Two identical covers close the flanks of a drone's camera turret, one over the tilt motor and one over the far bearing, and carry on the shape of the ball between them, a sphere of 107 mm radius. From the ball's centre, each covers a plate whose outer face lies 67.5 mm out and whose outline is a 78 mm radius round the tilt axis, joined to a part 130 mm wide that reaches 125 mm above it, with M3 threads 48 mm to each side and 38 mm below the axis, and 60 mm above it; a 2 mm foam gasket lies on the plate's edge and should be squeezed by 0.6 mm, and the motor's parts reach up to 100 mm from the centre. The gasket is 5 mm wide, but only 2 mm along the top, where the 7.6 mm heads of two M4 screws lie on the plate, 55 mm to each side and 119 mm above the axis. The turret turns in a 230 mm hole in the belly, in salt spray and a wind of 40 m/s, and 48 covers are needed a year.

The cover must be round outside, roomy inside and tight at its edge. PA12 powder printing gives the dome, flange and screw posts in one piece, without a mould.

Below the tilt axis the outside is the ball's own sphere. Above it, the wall runs straight up as a cylinder of 107 mm radius, which leaves 8 mm all round in the belly's hole. With a 2 mm wall the inside radius is 105 mm, so the motor has 5 mm of air.

A 2 mm thick flange presses on the gasket along the plate's edge, and a roof closes the top. The outer wall runs on inward past the plate's edge and hides the joint from the airstream.

Three 10 mm posts stand directly on the plate. They stop the cover when the gasket has given 0.6 mm, however hard the screws are driven. The heads lie deep in 6.5 mm wells, which leaves 8 mm for the M3 screws to clamp. The screws pass inside the gasket, and if they went in dry, spray in a well could creep along the 3.4 mm hole and under the post's foot to the motor. Each screw therefore goes in with polysulfide sealant under its head, renewed whenever the cover has been off. Threadlocker fills its thread, which runs right through the plate to the wet side behind.

The part in OpenSCAD (millimetres):

```openscad
// Cheek.
// Carries the ball's shape on, and shuts over the plate with its roof and a flange on a gasket; from the ball's centre, Z points outward along the tilt axis and Y up.

$fn = 192;
eps = 0.01;

CLEAR_M3 = 3.4;  // ISO 273 clearance hole
PRINT_WALL = 2.0;
TURRET_R = 107;
YOKE_Y = 62.5;
YOKE_T = 5;
YOKE_R = 78;
BRIDGE_TOP = 125;
CHEEK_GASKET = [2, 0.6, 5];
CHEEK_SCREWS = [[-48, -38], [48, -38], [0, 60]];  // inside the gasket: they go in with sealant under their heads, and threadlocker
YOKE_TOP = 130;
CHEEK_GRIP = 8;

seat = YOKE_Y + YOKE_T + CHEEK_GASKET[0] - CHEEK_GASKET[1];

// A box between two corners.
module slab(from, to) {
    translate(from) cube(to - from);
}

// A cylinder along Z from one height to another.
module rod(d, z0, z1) {
    translate([0, 0, z0]) cylinder(d = d, h = z1 - z0);
}

// The outline of a side plate, or one that lies inset inside it; at the top, two screw heads leave room for only 2 mm.
module yoke_outline(inset) {
    width = YOKE_TOP - 2 * inset;
    circle(YOKE_R - inset);
    translate([-width / 2, 0])
        square([width, BRIDGE_TOP - min(inset, PRINT_WALL)]);
}

// A half ball below, carried on upward along Y as a cylinder.
module dome(r) {
    top = BRIDGE_TOP + TURRET_R - r;
    rotate([-90, 0, 0])
        rotate_extrude()
            polygon(concat(
                [for (a = [-90 : 360 / $fn : 0]) r * [cos(a), sin(a)]],
                [[r, top], [0, top]]
            ));
}

// The room inside the shell, less the flange and the roof.
module cavity() {
    difference() {
        dome(TURRET_R - PRINT_WALL);
        slab([-200, -200, seat], [200, 200, seat + PRINT_WALL]);
        slab([-200, BRIDGE_TOP - PRINT_WALL, seat], [200, 200, 200]);
    }
}

module cheek() {
    intersection() {
        difference() {
            union() {
                difference() {
                    dome(TURRET_R);
                    cavity();
                    translate([0, 0, seat - eps])
                        linear_extrude(PRINT_WALL + 2 * eps)
                            yoke_outline(CHEEK_GASKET[2]);
                }
                intersection() {
                    for (p = CHEEK_SCREWS)
                        translate(p) rod(10, YOKE_Y + YOKE_T, TURRET_R);
                    dome(TURRET_R - 1);
                }
            }
            for (p = CHEEK_SCREWS)
                translate(p) {
                    rod(CLEAR_M3, 0, 120);
                    rod(6.5, YOKE_Y + YOKE_T + CHEEK_GRIP, 120);
                }
        }
        slab([-200, -200, YOKE_Y], [200, 200, 200]);
    }
}

cheek();
```
